This is the hard shell under an android's removable silicone face: forehead, temples, cheekbones. 100 a year. You get the face's surface as a file; the skin is 2.4 mm thick. Origin: neck axis at eye height; x left, y back, z up.

Fix it with M3 screws to the frame at (±50, −48, 0), (±50, −48, 39) and (±54.8, 1.8, −18.3), all from the sides. Four 3 mm tabs for a rear dome are screwed to its back edge, at z 10 and 78. That edge passes y 8, z −6 and leans forward 23°. The tabs' outer faces lie 3.3 mm under the dome's surface, which you get too. From z 24 up, a hem of the skin takes the last 2.5 mm ahead of the edge's line and hooks behind the shell, with a 19 mm gap at each upper tab. The lower edge runs at z −53 in front, above the jaw, and at z −24 at the sides, 0.5 mm above the nape's shell.

Ten magnets in the skin, 5 mm wide, in cups that stand 1.1 mm in from its inside, amid pads 15 mm across, pull with 4 N each: at x 0, z 66 and 92; x ±44, z 44; x ±51, z −25; and on the sides at y −29, z 52 and y −17, z −8.

Eyes (x ±31, z 0), brows (x ±27, z 25, moving 7 mm) and mouth corners (x ±32, z −54.5, moving 13 mm) work through it.

The shell has to follow a sculpted surface, inside and out. At 100 a year a mould for that doesn't pay, so I print it in PA12, face up.

Its outside lies 2.6 mm under the face's surface, 0.2 mm clear of the skin, and the wall is 2 mm. Pads grow inward to the frame's six seats. The screw heads are sunk, since anything proud would show through soft silicone. Recesses in the back edge take the dome's tabs.

Each of the skin's magnets meets one of 5 × 1.5 mm that is glued into a hole in an 8 mm boss, at the bottom of a shallow dish that centres the skin's pad. At the sides the face slides on from the front, so a 9 mm groove leads each magnet into its dish.

The eye openings are 40 × 42 mm with 11 mm corners. Openings of 18 × 31 mm join them for the brows, and two notches in the lower edge, 18 mm wide and 17 mm high, serve the mouth corners. The outer edge of each eye opening is trimmed blunt, because the face is drawn over it.

CAD program (build123d, mm):

```python
"""Skull cover. Forehead, temples and cheekbones under the skin; the right half is mirrored"""

import functools
import math
from bisect import bisect
from build123d import *

SIDES = (1, -1)
SKIN = 2.4
SKULL_OUT = SKIN + 0.2
SKULL_IN = SKIN + 2.2
HEAD_ROWS = [
    (-106.5, 3, -74, -70, -66, 2), (-105.5, 10, -81.5, -69, -54, 2), (-103, 18, -86.5, -65, -38, 2), (-99, 25, -89.5, -58, -20, 2),
    (-93, 33, -91, -48, 2, 1.95), (-84, 42.5, -91.3, -35, 26, 1.9), (-72, 51, -92.3, -24, 44, 1.95), (-60, 56.3, -93.3, -18, 56, 2.08),
    (-46, 59.8, -92.5, -15, 63, 2.33), (-32, 61.8, -90.3, -13, 67.5, 2.62), (-18, 62.6, -88.2, -12, 71, 2.74), (0, 62.6, -87.3, -11, 75, 2.65),
    (12, 62.5, -88.3, -11, 77, 2.6), (24, 62.5, -89.7, -11, 78, 2.57), (40, 62.4, -88.6, -11, 77, 2.47), (55, 61.2, -84, -12, 72, 2.35),
    (68, 57.8, -77.2, -14, 63, 2.25), (80, 51, -68.8, -17, 50, 2.15), (91, 38.8, -58.7, -21, 27, 2.08), (98.5, 25.5, -49.3, -25, 6, 2),
    (102.4, 12.5, -40, -27, -12, 2), (103.6, 3, -31, -28, -25, 2)]


def table(rows, at):
    """A row between the given ones, on smooth curves that never overshoot."""
    at = min(max(at, rows[0][0]), rows[-1][0])
    k = min(bisect(rows, at, key=lambda r: r[0]), len(rows) - 1) - 1
    step = lambda j: rows[j + 1][0] - rows[j][0]
    rate = lambda j, i: (rows[j + 1][i] - rows[j][i]) / step(j)

    def slope(j, i):
        if j in (0, len(rows) - 1):
            return rate(min(j, len(rows) - 2), i)
        p, q, u, v = rate(j - 1, i), rate(j, i), 2 * step(j) + step(j - 1), step(j) + 2 * step(j - 1)
        return (u + v) / (u / p + v / q) if p * q > 0 else 0

    h = step(k)
    t = (at - rows[k][0]) / h
    return [(1 + 2 * t) * (1 - t) ** 2 * rows[k][i] + t * (1 - t) ** 2 * h * slope(k, i)
            + t * t * (3 - 2 * t) * rows[k + 1][i] + t * t * (t - 1) * h * slope(k + 1, i) for i in range(1, len(rows[0]))]


def faired(rows, at, span=7):
    """The same, evened out over a span so that no row shows as a band."""
    span = min(span, (at - rows[0][0]) / 2.5, (rows[-1][0] - at) / 2.5)
    near = [table(rows, at + span * k / 2) for k in (-2, -1, 0, 1, 2)]
    return [sum(w * v for w, v in zip((1, 2, 3, 2, 1), column)) / 9 for column in zip(*near)]


def stations(rows):
    """Places from the first row to the last. Rows: place, step there."""
    out = [rows[0][0]]
    while out[-1] < rows[-1][0]:
        out.append(out[-1] + table(rows, out[-1])[0])
    return [out[0] + (v - out[0]) * (rows[-1][0] - out[0]) / (out[-1] - out[0]) for v in out]


def bell(*offsets):
    return math.exp(-sum(v * v for v in offsets))


def ramp(v, a, b):
    t = min(max((v - a) / (b - a), 0), 1)
    return t * t * (3 - 2 * t)


def half_section(half, front, widest, back, full, shares, full_back=2.2):
    """Points (x, y) of a level section. Shares run from 0 at the front over 1 at the widest line to 2 at the back."""
    out = []
    for share in shares:
        depth, n = (widest - front, full) if share <= 1 else (back - widest, full_back)
        s, c = math.sin(share * math.pi / 2), math.cos(share * math.pi / 2)
        r = (abs(s) ** n + abs(c) ** n) ** (-1 / n)
        out.append((half * r * s, widest - depth * r * c))
    return out


def bone_relief(x, z):
    """Eye sockets, cheekbones and chin: skull and skin both have them."""
    return (-6.8 * bell((x - 20) / 11, (z - 1) / 11.5) - 2.2 * bell((x - 38) / 13, (z - 1.5) / 10) + 2.8 * bell((x - 33) / 17, (z + 31) / 18)
            - 0.8 * bell((x - 46) / 14, (z + 60) / 16) + 1.6 * bell(x / 15, (z + 92) / 9))


def head_point(x, y, z, share, shape):
    weight = ramp(share, 0.95, 0.6) * ramp(z, -106.5, -100)
    return Vector(x, y + (shape(x, y, z) - y) * weight if weight else y, z)


def closed(half_ring):
    """A whole ring, beginning at the back, from its left half."""
    return [Vector(-p.X, p.Y, p.Z) for p in half_ring[:0:-1]] + half_ring[:-1]


def head_rings(levels, shares, shape):
    return [closed([head_point(x, y, z, s, shape) for (x, y), s in zip(half_section(*faired(HEAD_ROWS, z), shares), shares)]) for z in levels]


def lofted(rings):
    """A smooth solid through rings of points."""
    return Solid.make_loft([Wire([Edge.make_spline(r, periodic=True, parameters=list(range(len(r) + 1)))]) for r in rings])


def sunk(rings, depth):
    """The rings of the surface that lies so deep under these."""
    out = []
    for i, ring in enumerate(rings):
        below, above = rings[max(i - 1, 0)], rings[min(i + 1, len(rings) - 1)]
        new = [p - (ring[(k + 1) % len(ring)] - ring[k - 1]).cross(above[k] - below[k]).normalized() * depth for k, p in enumerate(ring)]
        level = sum(p.Z for p in new) / len(new)
        out.append([Vector(p.X, p.Y, level) for p in new] if i in (0, len(rings) - 1) else new)
    return out


def bone_y(x, y, z):
    return y - bone_relief(x, z)


@functools.cache
def bone_body(depth):
    """The head so deep under the skin's outside, without lips and lids."""
    levels = stations([(-106.5, 0.35), (-104, 1.4), (-95, 4), (-60, 5.5), (-45, 3), (-25, 3.5), (10, 5), (40, 7), (80, 6), (96, 3), (102, 1), (103.6, 0.4)])
    rings = sunk(head_rings(levels, stations([(0, 0.035), (0.55, 0.065), (1.2, 0.14), (2, 0.2)]), bone_y), depth)
    nose = lambda p: 20.3 * bell(p.X / (9.6 - 0.7 * depth), (p.Z + 30) / (20 if p.Z > -30 else 11.5 - 0.7 * depth)) * (p.Y < 0)
    return lofted([[p - Vector(0, nose(p), 0) for p in ring] for ring in rings])


X, Y, Z = Vector(1, 0, 0), Vector(0, 1, 0), Vector(0, 0, 1)
ORIGIN = Vector(0, 0, 0)


def frame(origin, z_dir=Z, x_dir=None):
    return Location(Plane(origin, x_dir=x_dir, z_dir=z_dir))


def point(place, x=0, y=0, z=0):
    return (place * Pos(x, y, z)).position


def way(place, x=0, y=0, z=0):
    return point(place, x, y, z) - place.position


def block(x0, x1, y0, y1, z0, z1):
    return Solid.make_box(abs(x1 - x0), abs(y1 - y0), abs(z1 - z0), Plane((min(x0, x1), min(y0, y1), min(z0, z1))))


def peg(at, along, d, start, end):
    """A cylinder on the line through at, from start to end along it."""
    return Solid.make_cylinder(d / 2, end - start, Plane(Vector(at) + along * start, z_dir=along))


def taper(at, along, d0, d1, start, end):
    return Solid.make_cone(d0 / 2, d1 / 2, end - start, Plane(Vector(at) + along * start, z_dir=along))


def outline(corners):
    """A face through corners (u, v), or (u, v, radius) where they are rounded."""
    face = Face(Wire.make_polygon([c[:2] for c in corners]))
    for u, v, radius in (c for c in corners if len(c) > 2):
        face = face.fillet_2d(radius, [face.vertices().sort_by_distance((u, v, 0))[0]])
    return face


def slab(plane, corners, start, end):
    """An outline in a plane, extruded from start to end along its normal."""
    return Solid.extrude(plane.offset(start) * outline(corners), plane.z_dir * (end - start))


def turned(profile):
    """A profile (radius, z) revolved about Z."""
    return Solid.revolve(Plane.XZ * outline(profile), 360, Axis.Z)


def cut(*solids):
    for solid in solids:
        add(solid, mode=Mode.SUBTRACT)


def skin_seat(surface, u, z, side=1):
    """The seat on the skin's inside under a point of a surface: its Z points outward, its X is level."""
    normal = (surface(u + 1, z) - surface(u - 1, z)).cross(surface(u, z + 1) - surface(u, z - 1)).normalized() * side
    return frame(surface(u, z) - normal * (SKIN + 0.1), normal, Z.cross(normal))


def under_skin(x, z):
    """The seat behind that point of the face."""
    def surface(x, z):
        half, front, widest, _, n = faired(HEAD_ROWS, z)
        forward = (1 - (abs(x) / half) ** n) ** (1 / n)
        p = head_point(abs(x), widest - (widest - front) * forward, z, math.atan2(abs(x) / half, forward) * 2 / math.pi, bone_y)
        return Vector(x, p.Y, z)
    return skin_seat(surface, x, z)


def beside_skin(side, y, z):
    """The seat behind that point of the head's side."""
    def surface(y, z):
        half, front, widest, _, n = faired(HEAD_ROWS, z)
        return Vector(side * half * (1 - abs((widest - y) / (widest - front)) ** n) ** (1 / n), y, z)
    return skin_seat(surface, y, z, side)


def dome_tab(side, z):
    """The outer face of a tab at that height: Z outward, X backward."""
    def surface(y, z):
        half, front, widest, back, _ = faired(DOME_ROWS, z)
        depth, n = (widest - front, 2) if y < widest else (back - widest, 2.2)
        return Vector(side * half * (1 - (abs(y - widest) / depth) ** n) ** (1 / n), y, z)
    y = rim_y(z) + 4.5
    normal = (surface(y + 1, z) - surface(y - 1, z)).cross(surface(y, z + 1) - surface(y, z - 1)).normalized() * side
    return frame(surface(y, z) - normal * (TAB_FLAT + DOME_WALL), normal, RIM_PLANE.z_dir - normal * RIM_PLANE.z_dir.dot(normal))


def rim_y(z):
    """Where the face ends and the dome begins."""
    return RIM_Y - (z - DOME_Z) * math.tan(math.radians(RIM_LEAN))


RIM_Y = 8
RIM_LEAN = 23
DOME_Z = -6
DOME_WALL = 1.5
RIM_PLANE = Plane((0, RIM_Y, DOME_Z), x_dir=X, z_dir=Y.rotate(Axis.X, RIM_LEAN))
DOME_ROWS = [(-14, 60.6, -85, -15, 67, 2), (0, 60.5, -85, -15, 76, 2), (15, 60.3, -85, -15, 82, 2), (35, 59.8, -85, -13, 85, 2), (50, 58.9, -84, -9, 83.5, 2),
             (68, 56.4, -78, -2, 76.5, 2), (84, 51.3, -63, 5, 67, 2), (93, 45.7, -52, 7, 59.5, 2), (102, 36.5, -36, 8.5, 49, 2), (109, 24, -19, 9.5, 36, 2),
             (113, 10.5, -2.5, 10, 21.5, 2), (114, 3, 6.5, 10, 13, 2)]
TAB_FLAT = 1.8
TAB_SKULL = -10
TAB_SCREW_UP = 2
TABS = [dome_tab(s, z) for z in (10, 78) for s in SIDES]
HEM_WIDE = 2.5
HEM_FROM = 24
SKULL_LOW = -24
ORBIT_TRIM = [(-80, -16), (-57, -16, 15), (-57, 25, 15), (-80, 25)]  # y, z: it blunts the outer edge of the skull's eye cutout, over which the face is drawn on
MAGNET_D = 5
MAGNET_T = 1.5
THIN_T = 1
MAGNET_HOLE = MAGNET_D + 0.3
SECURING = [under_skin(0, 66), under_skin(0, 92), *(under_skin(s * x, z) for x, z in ((44, 44), (51, -25)) for s in SIDES),
            *(beside_skin(s, y, z) for y, z in ((-29, 52), (-17, -8)) for s in SIDES)]
CUP_GROOVE_LONG, CUP_GROOVE_HALF = 25, 4.5  # groove ahead of each dish at the sides
PAD_D = 15
CHEEK_X = 51.5
CHEEK_T = 6.6
TEMPLE_SEATS = [frame((s * (CHEEK_X + CHEEK_T / 2), 1.8, -18.3), X * s) for s in SIDES]  # they lead a push on skull or dome into the frame
TOWER_OUT = 50
SKULL_SEATS = [frame((s * TOWER_OUT, -48, z), X * s) for s in SIDES for z in (0, 39)]


def hem_zone(more=0):
    """The hem leaves a gap at each upper tab."""
    ahead, low = HEM_WIDE + more, HEM_FROM - more
    strip = slab(Plane.YZ, [(rim_y(low) - ahead, low), (40, low), (40, 130), (rim_y(130) - ahead, 130)], -90, 90)
    return strip.cut(*[tab * block(-20, 5, more - 9.5, 9.5 - more, -6, 12) for tab in TABS[2:]])


def magnet_boss(seat):
    return seat * peg(ORIGIN, -Z, MAGNET_D + 3, 0, THIN_T + MAGNET_T + 1.2)


def magnet_pocket(seat):
    """A magnet's hole in a dish. At the sides of the head, a groove leads the cup into it from the front."""
    floor = -THIN_T - 0.05
    grooves = [block(0, -math.copysign(CUP_GROOVE_LONG, seat.position.X), -CUP_GROOVE_HALF, CUP_GROOVE_HALF, floor, 1)] if abs(way(seat, z=1).X) > 0.9 else []
    return seat * peg(ORIGIN, -Z, MAGNET_HOLE, 0, THIN_T + MAGNET_T).fuse(taper(ORIGIN, Z, PAD_D + 0.4, PAD_D + 2.4, floor, 1), *grooves)


right = lambda seats: [seat for seat in seats if seat.position.X < 1]
zone = slab(Plane.YZ, [(-130, 130), (-130, -53), (-72, -53, 8), (-48, SKULL_LOW, 12), (RIM_Y, SKULL_LOW), (RIM_Y, DOME_Z), (rim_y(130), 130)], -90, 0).cut(hem_zone(0.2))
with BuildSketch(Plane.XZ.offset(55)) as cutouts:
    with Locations((-31.5, 4.5)):
        RectangleRounded(40, 42, 11)
    with Locations((-26.5, 22.5), (-30.5, -51.5)):
        RectangleRounded(18, 31, 8)
pads = [seat * peg(ORIGIN, Z, 10, 0, 10) for seat in right(SKULL_SEATS)] + [seat * taper(ORIGIN, Z, 7, 17, 0, 10) for seat in right(TEMPLE_SEATS)]
pads += [tab * block(-16, -2, -7, 7, 0, 6) for tab in right(TABS)]
with BuildPart() as part:
    add(bone_body(SKULL_OUT))
    cut(bone_body(SKULL_IN).cut(*pads, *map(magnet_boss, right(SECURING))))
    add(zone, mode=Mode.INTERSECT)
    extrude(cutouts.sketch, amount=60, mode=Mode.SUBTRACT)
    cut(slab(Plane.YZ, ORBIT_TRIM, -60, -40))
    cut([magnet_pocket(seat) for seat in right(SECURING)])
    cut([tab * slab(Plane.XY, [(-15.3, -8.8, 4), (5, -8.8), (5, 8.8), (-15.3, 8.8, 4)], -5, 0) for tab in right(TABS)])
    heads = [seat * Pos(0, 0, 4) for seat in SKULL_SEATS + TEMPLE_SEATS] + [tab * Pos(TAB_SKULL, 0, TAB_SCREW_UP) for tab in TABS]
    cut([head * turned([(0, -5), (1.7, -5), (1.7, -1.66), (3.45, 0.09), (3.45, 4), (0, 4)]) for head in right(heads)])
    mirror(about=Plane.YZ)

result = part.part
```
